This part closes the rear of an MPO fibre plug, backs up its ferrule spring and passes cable pull to the housing. Distances run back from the plug's tip.

- Housing socket: 5.75 mm square, from 25.7 to the rear face at 34, with side slots 9 mm across and 3.6 mm high. Windows through both sides run from 25.7 to 26.9.
- Spring: 4.5 mm outside, seated at 30.7, up to 11 N.
- The ferrule's carrier must be stopped at 25.9.
- Fibre ribbon, 3.1 x 0.4 mm, passes through on the axis.
- Cable yarn is clamped by a ring of 5.6 mm bore, from 37.4 to 42.4, before crimping. Cable pull: 50 N.
- A soft boot with a 10 x 7.6 mm front face starts at 35.4 and must be held on; its bore there is 5.7 mm.
- Assembled without tools or glue; indoors, flame-retardant.
- Yearly quantity: 20,000.

Crimping and a steady spring load call for a stiff plastic that creeps little: flame-retardant glass-filled PBT, injection moulded. Two core pins meet at the spring's seat.

The front is a 5.7 mm square cup that guides the spring, stops the carrier with its rim and sits 8.1 mm deep in the socket, so side pull on the cable does not load the latches.

Two arms beside it snap into the windows. Each is 7.3 mm long from catch to root and tapers from 1 to 0.75 mm, which spreads the bending; 0.44 mm of deflection strains the root by about 1.0%. The barbs bear on 2 x 0.44 x 3.4 mm, so pull and spring together, about 60 N, give 20 MPa.

Behind the flange, a 6 mm seat with a 0.25 mm barb holds the boot. The 5.2 mm post has three grooves that bite the yarn, and a bore from 3.2 to 3.4 mm that clears the ribbon.

CAD program (OpenSCAD, mm):

```openscad
// Spring push.

$fn = 96;

DRAFT = 0.5;
FLOAT = 0.1;
SLOPE = tan(DRAFT);
BOOT_BARB = 0.25;
OVERTRAVEL = 0.2;
EASE = 0.1;
LC_LEAD = 0.25;
YARN_GROOVE = 0.5;
YARN_DEPTH = 0.1;
COLLAR_H = 7.6;
COLLAR_R = 1.8;
MPO_LENGTH = 34;
SOCKET_Y = 25.7;
CUP = 5.7;
PUSH_Y = 30.7;
PUSH_BORE = 3.2;
PUSH_FLANGE_W = 10.2;
PUSH_SEAT_D = 6;
ARM_X = 4.4;
ARM_T = 1;
ARM_TIP_T = 0.75;
ARM_H = 3.4;
ARM_BARB = 0.55;
ARM_CATCH = 26.9;
MPO_BOOT_Y = 35.4;
MPO_POST_D = 5.2;
MPO_POST_Y = 37.4;
MPO_POST_END = 42.4;
CUP_Y = SOCKET_Y + OVERTRAVEL;
MAIN_SPRING_D = 4.5;  // 9.7 N mated; its bore clears the ribbon
SPRING_POCKET = MAIN_SPRING_D + FLOAT;
EPS = 0.01;

root = MPO_LENGTH + OVERTRAVEL;

// Stands a shape on the section plane at y, rising toward the cable.
module across(y) {
    translate([0, y, 0]) rotate([-90, 0, 0]) children();
}

// Revolves an outline of [radius, y] about the Y axis.
module turned(profile) {
    rotate([-90, 0, 0]) rotate_extrude() polygon(profile);
}

// Points of an arc between two angles.
function arc(centre, r, from, to, steps = 24) = [
    for (i = [0 : steps])
        let (a = from + (to - from) * i / steps)
        centre + r * [cos(a), sin(a)]
];

// Outline of a post with three grooves that bite the yarn.
function crimp_post(d, start, end) =
    let (step = (end - start) / 4)
    concat(
        [[d / 2, start]],
        [
            for (k = [1 : 3], g = [[0, -1], [YARN_DEPTH, -1], [YARN_DEPTH, 1], [0, 1]])
                [d / 2 - g[0], start + k * step + g[1] * YARN_GROOVE / 2]
        ],
        [[d / 2, end - 4 * EASE], [d / 2 - EASE, end], [0, end]]
    );

// Outline of a boot's round seat with its barb.
function barbed(d, start, end) =
    let (middle = (start + end) / 2)
    [[d / 2, start], [d / 2, middle], [d / 2 + BOOT_BARB, middle], [d / 2, end]];

// A core pin's hole, d across at y = narrow and wider toward y = mouth.
module taper_bore(d, narrow, mouth) {
    turned([
        [0, narrow], [d / 2, narrow],
        [d / 2 + SLOPE * abs(mouth - narrow), mouth], [0, mouth],
    ]);
}

module push_cup_room() {
    taper_bore(SPRING_POCKET, PUSH_Y, CUP_Y - EPS);
}

// the cup seats the spring, stops the ferrule's retreat and takes side pull in the housing's socket
module cup() {
    hull() {
        across(CUP_Y)
            linear_extrude(EASE) square(CUP - 2 * EASE, center = true);
        across(CUP_Y + EASE)
            linear_extrude(root + EPS - CUP_Y - EASE) square(CUP, center = true);
    }
}

// tapered latch arms, filleted into the flange
module arm() {
    r = OVERTRAVEL;
    lean = atan((ARM_T - ARM_TIP_T) / (root - CUP_Y));
    inner_x = ARM_X - ARM_T - r * tan((90 - lean) / 2);

    linear_extrude(ARM_H, center = true)
        polygon(concat(
            [
                [ARM_X - ARM_TIP_T, CUP_Y], [ARM_X, CUP_Y],
                [ARM_X + ARM_BARB, ARM_CATCH - LC_LEAD],
                [ARM_X + ARM_BARB, ARM_CATCH], [ARM_X, ARM_CATCH],
            ],
            arc([ARM_X + r, root - r], r, 180, 90),
            [[ARM_X + r, root + EPS], [inner_x, root + EPS]],
            arc([inner_x, root - r], r, 90, lean)
        ));
}

module flange() {
    across(root)
        linear_extrude(MPO_BOOT_Y - root)
            offset(r = COLLAR_R)
                square([PUSH_FLANGE_W - 2 * COLLAR_R, COLLAR_H - 2 * COLLAR_R], center = true);
}

module post() {
    turned(concat(
        [[0, MPO_BOOT_Y - EPS], [PUSH_SEAT_D / 2, MPO_BOOT_Y - EPS]],
        barbed(PUSH_SEAT_D, MPO_BOOT_Y, MPO_POST_Y),
        crimp_post(MPO_POST_D, MPO_POST_Y, MPO_POST_END)
    ));
}

difference() {
    union() {
        cup();
        arm();
        mirror([1, 0, 0]) arm();
        flange();
        post();
    }
    push_cup_room();
    taper_bore(PUSH_BORE, PUSH_Y - EPS, MPO_POST_END + EPS);
}
```
